- Insulates the copper in one stator slot from the steel round it.
- The slot runs straight through 150 mm of stacked sheets. It is 8.1 mm wide at radius 39.7 and 13.2 wide at radius 54, with R3 corners at the bottom.
- The inner side, toward the rotor, is closed later by a separate cap that slides inside this part.
- Supply 600 V DC, switched. Copper up to 145 °C, where a thermistor trips.
- Coils are pushed in by hand and bend round the slot's ends. Varnish follows.
- Eighteen a motor, 90,000 a year. Leave as much of the slot to copper as possible.

One section over the whole length suits an extruded channel, cut to length. PPSU keeps its stiffness above the 145 °C trip and, at about 15 kV/mm, half a millimetre stands several kilovolts, far above the 600 V supply. The 0.5 mm wall is therefore set by handling, not by voltage.

The channel copies the slot: two sides, a bottom with R3 corners outside and R2.5 inside, and an open side toward the rotor for the wires and the cap. It lies against the steel, and the varnish fixes it.

The ends are where wires would rub on a sheet's edge. The liner is 156 mm long, so it stands 3 mm out of the stack at both ends, and that also lengthens the path from copper to steel.

The model, in build123d:

```python
"""Slot liner."""

from math import cos, radians, tan
from build123d import *

STACK_L = 150
SLOTS = 18
TOOTH_W = 5.8
SLOT_FROM = 39.7
SLOT_TO = 54
SLOT_R = 3
LINER_T = 0.5
LINER_CUFF = 3
LINER_L = STACK_L + 2 * LINER_CUFF


def level(z):
    return Plane.XY.offset(z)


def outline(points, plane=Plane.XY):
    """The face within corners (u, v) or (u, v, corner radius)."""
    with BuildSketch(plane) as face:
        Polygon(*[point[:2] for point in points], align=None)
        for u, v, radius in (point for point in points if len(point) == 3):
            fillet(face.vertices().sort_by_distance((u, v, 0))[0], radius)
    return face.sketch


def slot_half(x, inset=0):
    """Half the width of a slot between parallel-sided teeth."""
    a = radians(180 / SLOTS)
    return x * tan(a) - (TOOTH_W / 2 + inset) / cos(a)


def slot_outline(start, inset=0):
    end, r = SLOT_TO - inset, SLOT_R - inset
    return [(start, -slot_half(start, inset)), (end, -slot_half(end, inset), r), (end, slot_half(end, inset), r), (start, slot_half(start, inset))]


def liner_section():
    return outline(slot_outline(SLOT_FROM) + slot_outline(SLOT_FROM, LINER_T)[::-1], level(-LINER_CUFF))


with BuildPart() as liner:
    extrude(liner_section(), amount=LINER_L, dir=(0, 0, 1))

result = liner.part
```
